A hollow pedestal carries the power socket on top of a motor housing. We need the seal under it, which should also protect the leads and place the pedestal during assembly.

Datum: the socket's centre on the housing's flat, x toward the shaft.

The pedestal's foot runs from x = −20.5 to 30.8 and is 41 wide. Rails 1.2 wide along both long sides stand on the flat and leave a gap of 1.2 mm between them. Four M3 screws pass at ±15.5, ±15.5. The room inside reaches y = ±16.5 for x within ±12.5, and ends at x = 27.6 in front.

Three leads of 2.3 mm go down through a drilled hole, 14 across, at x = −9, in a wall 6 mm thick. An earth lug with an M4 screw at x = 19.5, y = 6.5 needs bare metal; its barrel reaches back to x = 5.5.

Housing at 110 °C, IP65, 5,000 a year.

Sealing, lead protection and location in one piece rule out flat sheet, so this is moulded, in FKM for the heat.

The plate is 1.5 thick and goes into a 1.2 gap, a squeeze of 20 % set by the rails. It is 38.2 wide, which leaves 0.2 to each rail for the rubber to spread. A window from x = 0 to 27.6 frees the earth lug and its screw.

A sleeve 6 long lines the drilled hole, so the leads never touch its edge. It is 14.3 outside, 0.3 tight, and stays put during assembly. Its bore is 11, and the three leads together need about 5.

Four pegs, 3 mm across and 3 high, stand in the corners of the pedestal's room with about 0.2 of play. They hold the pedestal over its threads until the long screws are in. Chamfered tips help it on. The mould parts at the underside, where the sleeve begins.

The part in CadQuery (millimetres):

```python
"""Pedestal gasket. Its window frees the earth lug; its sleeve lines the lead hole; its four pegs locate the pedestal."""

import math
import cadquery as cq

DRAFT_OUT = 1.5
LEAD_IN = 0.8
SOCKET_PITCH = 31
POWER_SOCKET_Z = -134
GASKET_T = 1.5
RAIL_W = 1.2
GASKET_PLAY = 0.2
PEDESTAL_H, PEDESTAL_SLOPE, PEDESTAL_R = 26, 23, 3
PEDESTAL_TOP = 39.6
LEAD_HOLE_Z = -143
SLEEVE_D, SLEEVE_BORE, SLEEVE_L = 14.3, 11, 6  # the gasket's grommet in the lead hole


def lean(height, degrees):
    return abs(height) * math.tan(math.radians(degrees))


SOCKET_HOLES = [(x * SOCKET_PITCH / 2, y * SOCKET_PITCH / 2) for x, y in ((1, 1), (-1, 1), (-1, -1), (1, -1))]
FOOT_SIDE = PEDESTAL_TOP / 2 + lean(PEDESTAL_H, DRAFT_OUT)
FOOT_FRONT = PEDESTAL_TOP / 2 + lean(PEDESTAL_H, PEDESTAL_SLOPE)
FOOT_BED = FOOT_SIDE - RAIL_W
GASKET_HOLE = 3.2
GASKET_WEB = 3.2
GASKET_WAIST = 11
SLEEVE_AT = LEAD_HOLE_Z - POWER_SOCKET_Z
PEG_D, PEG_H, PEG_PITCH = 3, 3, (21.6, 29.6)  # in the corners of the pedestal's room, with 0.2 of play

side, window = FOOT_BED - GASKET_PLAY, FOOT_FRONT - GASKET_WEB

opening = (
    cq.Workplane("XY")
    .center(window / 2, 0)
    .rect(window, 2 * GASKET_WAIST)
    .extrude(GASKET_T)
    .edges("|Z")
    .fillet(2)
)

sleeve = (
    cq.Workplane("XZ", origin=(SLEEVE_AT, 0, 0))
    .polyline([
        (SLEEVE_BORE / 2, GASKET_T),
        (SLEEVE_D / 2, GASKET_T),
        (SLEEVE_D / 2, 0.8 - SLEEVE_L),
        (SLEEVE_D / 2 - 0.5, -SLEEVE_L),
        (SLEEVE_BORE / 2, -SLEEVE_L),
    ])
    .close()
    .revolve(360, (0, 0), (0, 1))
    .edges("%CIRCLE")
    .edges(cq.selectors.RadiusNthSelector(0))
    .fillet(0.6)
)

pegs = (
    cq.Workplane("XY", origin=(0, 0, GASKET_T))
    .rarray(*PEG_PITCH, 2, 2)
    .circle(PEG_D / 2)
    .extrude(PEG_H)
)

gasket = (
    cq.Workplane("XY")
    .center((FOOT_FRONT - FOOT_SIDE) / 2, 0)
    .rect(FOOT_FRONT + FOOT_SIDE, 2 * side)
    .extrude(GASKET_T)
    .edges("|Z")
    .fillet(PEDESTAL_R)
    .cut(opening)
    .faces(">Z")
    .workplane(origin=(0, 0, 0))
    .pushPoints(SOCKET_HOLES)
    .hole(GASKET_HOLE)
    .faces(">Z")
    .workplane(origin=(0, 0, 0))
    .pushPoints([(SLEEVE_AT, 0)])
    .hole(SLEEVE_D)
    .union(sleeve)
    .union(pegs)
    .faces(">Z")
    .edges()
    .chamfer(LEAD_IN)
)

result = gasket
```
